- Closes the electronics room of a ceiling fan over parts at up to 390 V, while two plugs stay reachable.
- Datum: the housing's mounting face, z 0, plus outwards; R from the axis.
- Housing: 148.4 mm bore down to a ledge at z -5.5; an O-ring with a 2.5 mm cord seals in the bore. M5 threads at R67.5, 35/145/215/325°; these lie inside the O-ring, so a polyamide sealing washer, 9 mm across and 1 mm thick, goes under each screw head.
- A motor plate with a 150 mm opening lies on z 0.
- Board: top at z -7.4. Tall parts near the middle need 28 mm above it.
- Mains socket: R60, 257°, 20.5 x 8 mm, latch ears 25 mm across. Control socket: R58.5, 287°, 18 x 5.6 mm, latch and key on the outer side. Both end at z 11.6; their plugs' latches reach down to z 3.
- A foam gasket, 3 mm thick, lies round each socket on the board.
- About 70 °C inside; dust, condensation, isopropanol.
- Yearly need: 20,000.

Live parts and 70 °C call for a stiff, flame-retardant plastic, so the cover is moulded in PA6-GF30 V0. The top is 2.5 mm thick and the side 3.3 mm. At 148 mm across, it passes the motor plate.

A 144.6 mm spigot squeezes the O-ring radially by 24%. The seal therefore does not depend on how flat the cover lies between its screws. Four pillars stand on the housing's ledge and take the screws' force, while the spigot stops 0.3 mm above it.

The crown rises to z 25.5, which leaves 30 mm over the board. Round the sockets the top is sunk to z 7, with wells down to z 2.5 for the latches. Collars reach down round both sockets to z -5.35 and squeeze the foam from 3 to 2.05 mm. Without a drain, water would stand in the wells, 4.5 mm deep round the mains socket, with only the foam to keep it off the board. Channels 4 mm wide, level with the floor at z 2.5, therefore lead out through the side, with 2.5 mm of wall beneath and beside them. The mains socket leaves only 0.8 mm free along its long sides, so its well has a channel at each end; the control socket's well has one. The channels open above a motor plate up to 2.5 mm thick; a thicker one would dam them. The 0.3 mm gap round each socket opens at the same floor and would still hold water on the foam, almost 8 mm deep, below the channels. Once the cover is screwed down, this gap is therefore filled with neutral-cure silicone, flush with the floor. Three low ribs run across one side of the top.

The part in CadQuery (millimetres):

```python
"""Cover."""

from math import cos, radians, sin, tan
import cadquery as cq

LEDGE_Z = -5.5
ORING_BORE = 144
ORING_CORD = 2.5
GLAND = 1.9
GLAND_W = 3.3
ORING_R = (ORING_BORE + ORING_CORD) / 2
SEAL_R = ORING_R + GLAND / 2
COVER_R, COVER_WALL, EAVE_Z, CROWN_R, CROWN_Z, CROWN_STEP = 74, 2.5, 17.5, 50, 25.5, 2.5
SIDE_WALL, SHOULDER_Z, SPIGOT_Z = 3.3, LEDGE_Z + GLAND_W, LEDGE_Z + 0.3  # the wall enters the housing, and its spigot carries the O-ring
SCREW_R, SCREW_ANGLES, SEAT_Z, NOTCH_R = 67.5, (35, 145, 215, 325), 15.5, 5.7
BAY_Z, BAY_Y, BAY_W, BAY_LEAN = 7, -35.5, 23.5, 18  # the sunk sector round the sockets
RAMP_TOP, RAMP_FOOT = (30, 22), (51.5, 9)
RIB_W, RIB_PITCH, RIB_H, RIB_END = 5.2, 7.3, 1.2, -7
MAINS_AT = cq.Plane(cq.Location((0, 0, 0), (0, 0, 1), -13) * cq.Location((0, -60, 0)))
MAINS_BODY = (20.5, 8)
MAINS_WELL = (29.5, 9.6)
SIGNAL_AT = cq.Plane(cq.Location((0, 0, 0), (0, 0, 1), 17) * cq.Location((0, -58.5, 0)))
SIGNAL_PITCH, SIGNAL_BODY, SIGNAL_WELL = 4.2, (18, 5.6), (19.6, 11.6)
DRAIN, DRAIN_Y = (4, 14), -11  # channels from the wells out through the side
DRAIN_X = (MAINS_WELL[0] - DRAIN[0]) / 2  # one at each end of the mains well, as the socket nearly fills its middle
SOCKET_PLAY = 0.3
COLLAR_T = 2
COLLAR_H = 5.35


def polar(r, angle):
    return r * cos(radians(angle)), r * sin(radians(angle))


COVER_SCREWS = [polar(SCREW_R, a) for a in SCREW_ANGLES]


def turned(*corners):
    return cq.Workplane("XZ").polyline(corners).close().revolve(360, (0, 0, 0), (0, 1, 0))


def mains_outline(grow=0):
    return (
        cq.Sketch()
        .rect(MAINS_BODY[0] + 2 * grow, MAINS_BODY[1] + 2 * grow)
        .rect(25 + 2 * grow, 3 + 2 * grow)  # latch ears
        .clean()
    )


def signal_outline(grow=0):
    return (
        cq.Sketch()
        .rect(SIGNAL_BODY[0] + 2 * grow, SIGNAL_BODY[1] + 2 * grow)
        .push([(0, -SIGNAL_BODY[1] / 2), (1.5 * SIGNAL_PITCH, 0.6 - SIGNAL_BODY[1] / 2)])  # latch and key
        .rect(3 + 2 * grow, 2.8 + 2 * grow)
        .reset()
        .clean()
    )


SOCKETS = ((MAINS_AT, mains_outline), (SIGNAL_AT, signal_outline))


def side_r(inset):
    return COVER_R - SIDE_WALL * inset / COVER_WALL


def cover_form(inset):
    """The cover as a solid, its top moved in by inset and its side by 1.32 times as much; the underside stays."""
    bay = (
        cq.Workplane("XY", origin=(0, 0, CROWN_Z + 1))
        .polyline([
            (-BAY_W / 2 - COVER_R, BAY_Y - COVER_R),
            (BAY_W / 2 + COVER_R, BAY_Y - COVER_R),
            (BAY_W / 2, BAY_Y),
            (-BAY_W / 2, BAY_Y),
        ])
        .close()
        .offset2D(-2)
        .offset2D(2 + inset + (CROWN_Z + 1 - BAY_Z) * tan(radians(BAY_LEAN)))  # corners rounded by 2
        .extrude(BAY_Z - inset - CROWN_Z - 1, taper=BAY_LEAN)
    )
    (top_r, top_z), (foot_r, foot_z) = RAMP_TOP, RAMP_FOOT
    bay = bay.cut(turned((0, 0), (foot_r + 1 - inset / 2, 0), (foot_r - inset / 2, foot_z - inset), (top_r - inset / 2, top_z - inset), (0, top_z - inset)))

    form = (
        turned((0, SHOULDER_Z), (side_r(inset), SHOULDER_Z), (side_r(inset) - 0.5, EAVE_Z - inset), (CROWN_R + 0.7 - inset / 2, CROWN_Z - CROWN_STEP - inset),
               (CROWN_R - 0.7 - inset / 2, CROWN_Z - inset), (0, CROWN_Z - inset))
        .edges("%CIRCLE")
        .filter(lambda e: round(e.Center().z + inset, 1) in (EAVE_Z, CROWN_Z))
        .fillet(0.8)
        .cut(bay)
    )

    # notches for the screw heads
    notch_w = 2 * (NOTCH_R + inset)
    notch = (
        cq.Workplane("XY", origin=(SCREW_R + 5, 0, CROWN_Z))
        .slot2D(10 + notch_w, notch_w)
        .extrude(SEAT_Z - inset - CROWN_Z, taper=2)
    )
    for a in SCREW_ANGLES:
        form = form.cut(notch.rotate((0, 0, 0), (0, 0, 1), a))

    # wells for the plugs' latches, and their drains
    for at, x, y, (width, height) in (
        (MAINS_AT, 0, 0, MAINS_WELL),
        (MAINS_AT, -DRAIN_X, DRAIN_Y, DRAIN),
        (MAINS_AT, DRAIN_X, DRAIN_Y, DRAIN),
        (SIGNAL_AT, 0, -2.2, SIGNAL_WELL),
        (SIGNAL_AT, 0, -2.2 - SIGNAL_WELL[1] / 2, (8, 6)),
        (SIGNAL_AT, 0, DRAIN_Y, DRAIN),
    ):
        well = (
            cq.Workplane(at)
            .workplane(offset=BAY_Z)
            .moveTo(x, y)
            .rect(width + 2 * inset, height + 2 * inset)
            .extrude(COVER_WALL - inset - BAY_Z, taper=1)
        )
        form = form.cut(well)
    return form


def ribbed_form(inset):
    form = cover_form(inset)
    rib_z = EAVE_Z - 1 - inset
    bound = cq.Workplane("XY", origin=(0, 0, rib_z)).circle(side_r(inset) - 1).extrude(CROWN_Z, taper=1)
    return (
        cq.Workplane("XY", origin=(RIB_END - COVER_R / 2, 0, rib_z))
        .rarray(1, RIB_PITCH, 1, 3)
        .slot2D(COVER_R - 0.8 * inset, RIB_W - 0.8 * inset)
        .extrude(CROWN_Z, taper=1)
        .intersect(bound)
        .intersect(form.translate((-RIB_H, 0, RIB_H)))
        .union(form)
    )


cover = (
    ribbed_form(0)
    .cut(ribbed_form(COVER_WALL))
    .union(turned((side_r(COVER_WALL), SHOULDER_Z), (side_r(COVER_WALL) + 0.1, SPIGOT_Z), (SEAL_R - GLAND - 0.02, SPIGOT_Z), (SEAL_R - GLAND + 0.02, SHOULDER_Z)))
)

for x, y in COVER_SCREWS:  # pillars take the screws' force to the housing
    foot = cq.Vector(x, y, LEDGE_Z)
    cover = cover.union(cq.Workplane(obj=cq.Solid.makeCone(4.5, 4.8, SEAT_Z - COVER_WALL - LEDGE_Z, foot)))
    cover = cover.cut(cq.Workplane(obj=cq.Solid.makeCone(2.9, 2.7, SEAT_Z - LEDGE_Z, foot)))

for at, outline in SOCKETS:  # collars reach down round the sockets to their gasket
    draft = COLLAR_H * tan(radians(1))
    collar = (
        cq.Workplane(at)
        .placeSketch(
            outline(SOCKET_PLAY + COLLAR_T),
            outline(SOCKET_PLAY + COLLAR_T - draft).moved(cq.Location((0, 0, -COLLAR_H))),
        )
        .loft()
    )
    mouth = (
        cq.Workplane(at)
        .workplane(offset=-COLLAR_H)
        .placeSketch(outline(SOCKET_PLAY + draft))
        .extrude(COLLAR_H + COVER_WALL, taper=1)
    )
    cover = cover.union(collar).cut(mouth)

result = cover
```
